Two motors and two propeller guards hang on this part, which ties them to the fuselage of a 62 g toy quadcopter. From a datum on the floor midway between the rotors (x left, y to the tail, z up), the 7 × 20 mm motors, one of each hand, stand at x ±36.5 with their lower ends at z 6.4, and two 0.7 mm leads run from each one's bottom to the fuselage.

The fuselage is 22 mm wide on the rotor line. A wall inside it reaches back to y −1.3 between x ±9.1, its corners rounded to 4.4 mm. Its shells clamp the part at x ±10.6, y 24.5, z 27.6 and at x ±10.9, y −17, z 25.7.

Each guard is 5.4 mm deep. Its top plane crosses the rotor axis at z 29.7, drooping 8° outward and 3° forward. An LED strip lines its inner wall. Two 1.4 mm screws from below and two 1.5 mm pegs join it to this part: from the left rotor's axis, in the guard's plane, the screws are at (−11.5, 29) and (21.5, −26.5) and the pegs at (22, 21) and (−19.9, −20.5). The right guard mirrors them. A snap-on cap closes each motor's housing at z 22.3. Each rotor pulls up to 0.26 N, and falls come from 2 m. Yearly need: 200,000.

Falls matter more than thrust here, so the material is PP, injection moulded. One piece spans both rotors: a beam through the fuselage carries the arms' bending, and the shells do not.

Arms and beam are channels 5 mm wide with 0.9 mm walls, open at the top. They draw from a two-plate mould and the leads can be laid in. The beam narrows to 3.5 mm to pass the fuselage's inner wall. There 0.26 N × 26 mm, the reach from a rotor in to the shell screws, over about 4.5 mm³ gives 1.5 MPa.

That is thrust alone. A 2 m fall brings 0.062 kg × 9.81 m/s² × 2 m = 1.2 J, while at PP's yield of about 30 MPa the waist carries 135 N mm, or 5 N at each rotor. How much the struts, rings and guards take off it is not known, so the 2 m fall is unproven: moulded frames, in the whole craft, must survive drops onto a pod and onto a guard before the part is released.

Each pod is a 0.7 mm tube with four crush ribs, 6.91 mm across their crests, that grip the 7 mm motor above a step. A duct beside it brings the leads up. Slots in the foot let air in.

From each pod two struts, 1.2 mm wide and 60° either side of straight outward, carry a thin ring under the guard. Four tabs, 1.8 mm thick, go under the shell screws. Pips under the arms show which motor belongs where.

The model, in CadQuery:

```python
"""Front frame."""

import math
import cadquery as cq

WALL = 0.7  # covers, guards, pods, caps, hubs and ribs
ARM_WALL = 0.9  # arms and beams
DRAFT = 1.0
RIB_DRAFT = 0.6
POD_DRAFT = 0.8
PLAY = 0.1
CLEAR_D = 1.6

# The left front rotor, with its guard. ROTOR_X, ROTOR_Y and ROOTS are measured from the craft's origin,
# on the floor 35 mm behind the front rotors' line; the finished front frame has its origin on that line.
ROTOR_X, ROTOR_Y = 36.5, -35
GUARD_TOP = 29.7  # height of the guard's top face on the rotor's axis
TILT = 8  # the guard droops outward by this angle
PITCH = 3  # and its front edge by this one
OUTLINE = [(-28, 36, 2), (-28, -21.7, 2), (31.5, -42, 14.5), (28.8, 25.8, 12)]  # the guard's corners (x, y, radius), from the rotor's axis
SCREWS = [(-11.5, 29), (21.5, -26.5)]  # the guard's two screws (x, y)
PEGS = [(22, 21), (-19.9, -20.5)]  # and its two pegs, the second of which ties it to the narrow root
ROOTS = [(10.6, -10.5, 27.6), (10.9, -52, 25.7)]  # the two tabs under shell screws that hold the frame (x, y, z)

OPENING_R = 25.5
GUARD_H = 5.4
STRUT_W, STRUT_H, STRUT_ANGLE, STRUT_Z = 1.2, 2.0, 60, 21
TAB_W, TAB_T, TAB_REACH, HEEL = 4.4, 1.8, 3, 1.4  # the guards' roots; a narrow one stays as thick as its tab until HEEL past the guard's peg
TRAY_R, TRAY_W, TRAY_LOBE = OPENING_R + WALL + PLAY, 2, 3.8  # the ring under a guard's strip and LEDs
POD_R, POD_SPLIT, POD_TOP, POD_DISH = 5.6, 22.3, 27.8, 0.6
VENT_W = 2.6
VENT_ANGLES = (-90, 0, 90)
SLOT_TOP = 8.5
ARM_W = 5
ARM_BOTTOM = 18.7
ARM_END = 26.6
DUCT_X, DUCT_BOTTOM = 8.4, 4.3
LOOP_X = 14.5
LOOP_SPAN = 6.6
LOOP_LEG = 1.2
LOOP_ANGLE = 27
BARB_Z = 20.1
BARB = 0.45
BARB_H = 1.6
WAIST, WAIST_XS = 1.5, (8.6, 6.4)  # the front beam gives way to the fuselage's inner wall
RIB_ANGLES, RIB_W, CRUSH, STEP_R = (50, 130, 230, 310), 0.7, 0.045, 2.7
PIP_D = 1
PIP_H = 0.3
PIP_PITCH = 2
ARM_PIP_X = 17
MOTOR_D = 7
MOTOR_L = 20
MOTOR_TOP = POD_TOP - POD_DISH - WALL - PLAY
MOTOR_BOTTOM = MOTOR_TOP - MOTOR_L
HALF_W = 13.3
TAIL_Y = 48.5
RECESS_Y = -37.2
PIN_END = 9.1


def lean(height, angle=DRAFT):
    """How far a drafted face moves in over that height."""
    return height * math.tan(math.radians(angle))


def outline(corners, z, inset=0.0):
    """A wire at height z through the corners (x, y, radius), which run anticlockwise, moved in by inset."""
    up = cq.Vector(0, 0, 1)
    points = [cq.Vector(c[0], c[1], z) for c in corners]
    moved = []
    for before, here, after in zip(points[-1:] + points[:-1], points, points[1:] + points[:1]):
        a, b = up.cross((here - before).normalized()), up.cross((after - here).normalized())
        moved.append(here + (a + b) * (inset / (1 + a.dot(b))))
    wire = cq.Wire.makePolygon(moved, close=True)
    for corner, point in zip(corners, moved):
        if corner[2:] and corner[2] > max(inset, 0):
            vertex = min(wire.Vertices(), key=lambda v: (v.Center() - point).Length)
            wire = wire.fillet2D(corner[2] - inset, [vertex])
    return wire


def prism(corners, z0, z1, inset=0.0, draft=DRAFT, at=None):
    """A drafted prism that narrows upward (downward if draft is negative) and has the outline's size at height at."""
    at = z0 if at is None else at
    wires = [outline(corners, z, inset + lean(z - at, draft)) for z in (z0, z1)]
    return cq.Workplane(obj=cq.Solid.makeLoft(wires, True))


def block(x0, x1, y0, y1, z0, z1, draft=0.0, at=None):
    return prism([(x0, y0), (x1, y0), (x1, y1), (x0, y1)], z0, z1, 0, draft, at)


def post(x, y, d, z0, z1, draft=RIB_DRAFT, at=None):
    """A round boss or hole, d across at height at, that narrows upward (downward if draft is negative)."""
    at = z0 if at is None else at
    base = cq.Vector(x, y, z0)
    if draft:
        solid = cq.Solid.makeCone(d / 2 - lean(z0 - at, draft), d / 2 - lean(z1 - at, draft), z1 - z0, base)
    else:
        solid = cq.Solid.makeCylinder(d / 2, z1 - z0, base)
    return cq.Workplane(obj=solid)


def root_tab(root):
    """A left frame's tab, from the guard's ring to its shell screw."""
    (x, y, z), half = root, TAB_W / 2
    inner, outer = max(x - half, PIN_END + 2 * PLAY) if y < RECESS_Y else x - half, HALF_W + TAB_REACH
    corners = [(inner, y - half, half - 0.2), (outer, y - half), (outer, y + half), (inner, y + half, half - 0.2)]
    return prism(corners, z, z + TAB_T, 0, 0)


def beam_plan(reach):
    """The beam that joins a frame's two arms inside the fuselage, from the rotors' line."""
    half, (wide, narrow) = ARM_W / 2, WAIST_XS
    waist = [(-wide, -half), (-narrow, WAIST - half), (narrow, WAIST - half), (wide, -half)]
    return [(-reach, -half), *waist, (reach, -half), (reach, half), (-reach, half)]


def pod_room():
    """The inside of pod, duct and arm."""
    half = ARM_W / 2 - ARM_WALL
    return (
        post(0, 0, 2 * (POD_R - WALL), -1, POD_SPLIT + 1, -POD_DRAFT, POD_SPLIT)
        .union(block(-DUCT_X + WALL, 0, -half, half, DUCT_BOTTOM + WALL, POD_SPLIT + 1, -POD_DRAFT, POD_SPLIT))
        .union(block(-ARM_END - 1, -DUCT_X + 2, -half, half, ARM_BOTTOM + ARM_WALL, POD_SPLIT + 1, -POD_DRAFT, POD_SPLIT))
    )


def pod():
    half, loop_gap = ARM_W / 2, LOOP_SPAN - LOOP_LEG - 2 * PLAY

    # a crush rib with a narrow crest, a lead-in and a step for the motor
    grip, wall, side = MOTOR_D / 2 - CRUSH, POD_R - WALL * 0.7, RIB_W / 2
    crest = [(grip - 0.3, 0), (grip + 0.7, -side), (POD_R, -side), (POD_R, side), (grip + 0.7, side)]
    profile = (
        cq.Workplane("XZ")
        .polyline([
            (STEP_R, 0), (wall - lean(POD_SPLIT, POD_DRAFT), 0), (wall, POD_SPLIT - 0.3), (grip + 0.6, POD_SPLIT - 0.3),
            (grip + PLAY, POD_SPLIT - 1.5), (grip, MOTOR_TOP - MOTOR_L / 2), (grip, MOTOR_BOTTOM),
            (STEP_R + lean(MOTOR_BOTTOM), MOTOR_BOTTOM),
        ])
        .close()
        .extrude(1, both=True)
    )
    rib = (
        prism(crest, MOTOR_BOTTOM - 1, POD_SPLIT, 0, POD_DRAFT, POD_SPLIT - 4)
        .union(block(0, POD_R, -side, side, 0, MOTOR_BOTTOM, POD_DRAFT, POD_SPLIT))
        .intersect(profile)
    )

    barb = (
        cq.Workplane("XZ")
        .polyline([(POD_R - 0.15, BARB_Z), (POD_R + BARB, BARB_Z), (POD_R + BARB, BARB_Z + 0.4), (POD_R - 0.15, BARB_Z + BARB_H + 0.4)])
        .close()
        .revolve(2 * LOOP_ANGLE - 20, (0, 0, 0), (0, 1, 0))
        .rotate((0, 0, 0), (0, 0, 1), 10 - LOOP_ANGLE)
    )

    solid = (
        post(0, 0, 2 * POD_R, 0, POD_SPLIT, -POD_DRAFT, POD_SPLIT)
        .union(block(-DUCT_X, 0, -half, half, DUCT_BOTTOM, ARM_BOTTOM, -POD_DRAFT, ARM_BOTTOM))
        .union(block(-ARM_END, 0, -half, half, ARM_BOTTOM, POD_SPLIT))
        .cut(pod_room())
    )
    foot_slot = block(POD_R - 1.8, POD_R + 1, -VENT_W / 2, VENT_W / 2, -2, SLOT_TOP, DRAFT, SLOT_TOP)
    for angle in VENT_ANGLES:
        solid = solid.cut(foot_slot.rotate((0, 0, 0), (0, 0, 1), angle))
    for angle in RIB_ANGLES:
        solid = solid.union(rib.rotate((0, 0, 0), (0, 0, 1), angle))

    arm_barb = (
        cq.Workplane("YZ", origin=(-LOOP_X, 0, 0))
        .polyline([(half, BARB_Z), (half + BARB, BARB_Z), (half + BARB, BARB_Z + 0.4), (half, BARB_Z + BARB_H)])
        .close()
        .extrude(loop_gap / 2, both=True)
    )
    return solid.union(barb).union(arm_barb).union(arm_barb.mirror("XZ"))


def strut(place, angle):
    """A strut from the pod to the ring, in the upright plane through the rotor's axis."""
    turn = math.radians(angle)
    end = place * cq.Location((TRAY_R * math.cos(turn), TRAY_R * math.sin(turn), WALL - GUARD_H - PLAY))
    x, y, z1 = end.toTuple()[0]
    way = cq.Vector(x, y, 0).normalized()
    r0, z0, r1 = POD_R - WALL / 2, STRUT_Z + 0.8, math.hypot(x, y)
    return (
        cq.Workplane(cq.Plane((0, 0, 0), way, way.cross(cq.Vector(0, 0, 1))))
        .polyline([
            (r0, z0), (r0, z0 - STRUT_H), (r1 - WALL, z1 - STRUT_H + 0.2), (r1 + 0.4, z1 - STRUT_H + 0.4),
            (r1 + 2, z1 - WALL + 0.1), (r1 + 2, z1 - 0.3), (r1 - WALL - 0.5, z1 - 0.2),
        ])
        .close()
        .extrude(STRUT_W / 2, both=True)
    )


def half_frame():
    """The left pod with its arm, its struts and the ring that carries the guard."""
    # where the left guard lies on its frame
    place = (
        cq.Location((0, 0, GUARD_TOP))
        * cq.Location((0, 0, 0), (1, 0, 0), PITCH)
        * cq.Location((0, 0, 0), (0, 1, 0), TILT)
    )
    home = (-ROTOR_X, -ROTOR_Y, 0)
    fuselage_room = block(-20, HALF_W + PLAY, -90, TAIL_Y + PLAY, 5, 60).translate(home)

    channel = (
        cq.Workplane("XY")
        .newObject([outline(OUTLINE, -GUARD_H - 3, WALL + PLAY)])
        .toPending()
        .extrude(6)
        .cut(post(0, 0, 2 * TRAY_R, -GUARD_H - 4, 0, 0))
    )

    # a ring under the strip, with a lobe to each screw and peg and a plate from the wide root to the first screw
    wide, narrow = ((x - ROTOR_X, y - ROTOR_Y) for x, y, _ in ROOTS)
    tray = cq.Workplane("XY", origin=(0, 0, -GUARD_H)).circle(TRAY_R + TRAY_W).extrude(WALL)
    for x, y in SCREWS + PEGS:
        lobe = (
            cq.Workplane("XY", origin=(0, 0, -GUARD_H))
            .center(x / 2, y / 2)
            .slot2D(math.hypot(x, y) + TRAY_LOBE, TRAY_LOBE, math.degrees(math.atan2(y, x)))
            .extrude(WALL)
        )
        tray = tray.union(lobe)
    plate = (
        cq.Workplane("XY", origin=(0, 0, -GUARD_H))
        .polyline([(wide[0], 0), SCREWS[0], (wide[0], wide[1] + TAB_W)])
        .close()
        .extrude(WALL)
    )
    # the heel runs from the narrow root to the guard's second peg, and thins out there
    reach = math.hypot(PEGS[1][0] - narrow[0], PEGS[1][1] - narrow[1]) + HEEL
    heel = post(*narrow, 2 * reach, WALL - GUARD_H - TAB_T, WALL - GUARD_H, -30)
    tray = tray.union(plate).union(heel).intersect(channel)
    for x, y in SCREWS + PEGS:
        tray = tray.cut(post(x, y, CLEAR_D, -GUARD_H - 3, 0, 0))

    tabs = cq.Workplane("XY")
    for root in ROOTS:
        x, y, z = root
        tabs = tabs.union(root_tab(root).cut(post(x, y, CLEAR_D, z - 1, z + 3, 0)).translate(home))
    tabs = tabs.intersect(fuselage_room.union(channel.val().moved(place)))

    solid = cq.Workplane(obj=tray.val().moved(place)).cut(fuselage_room).union(tabs).union(pod())
    for angle in (STRUT_ANGLE, -STRUT_ANGLE):
        solid = solid.union(strut(place, angle))
    return solid


CORNERS = [("Front left", 1, -1), ("Front right", -1, 1)]  # side and hand of each rotor

# a beam makes both sides one piece, so that the shells carry none of the arms' bending
beam_room = prism(beam_plan(ROTOR_X - ARM_END + 2), ARM_BOTTOM + ARM_WALL, POD_SPLIT + 1, ARM_WALL, -RIB_DRAFT, POD_SPLIT)
solid = prism(beam_plan(ROTOR_X - ARM_END), ARM_BOTTOM, POD_SPLIT, 0, 0).cut(beam_room)

left = half_frame().translate((ROTOR_X, 0, 0))
solid = solid.union(left).union(left.mirror("YZ"))

# the mark of a rotor's hand, which hangs under the arm
for _, side, hand in CORNERS:
    for k in range(1 if hand < 0 else 2):
        solid = solid.union(post(side * ARM_PIP_X + k * PIP_PITCH, 0, PIP_D, ARM_BOTTOM - PIP_H, ARM_BOTTOM + PIP_H, -10))

result = solid
```
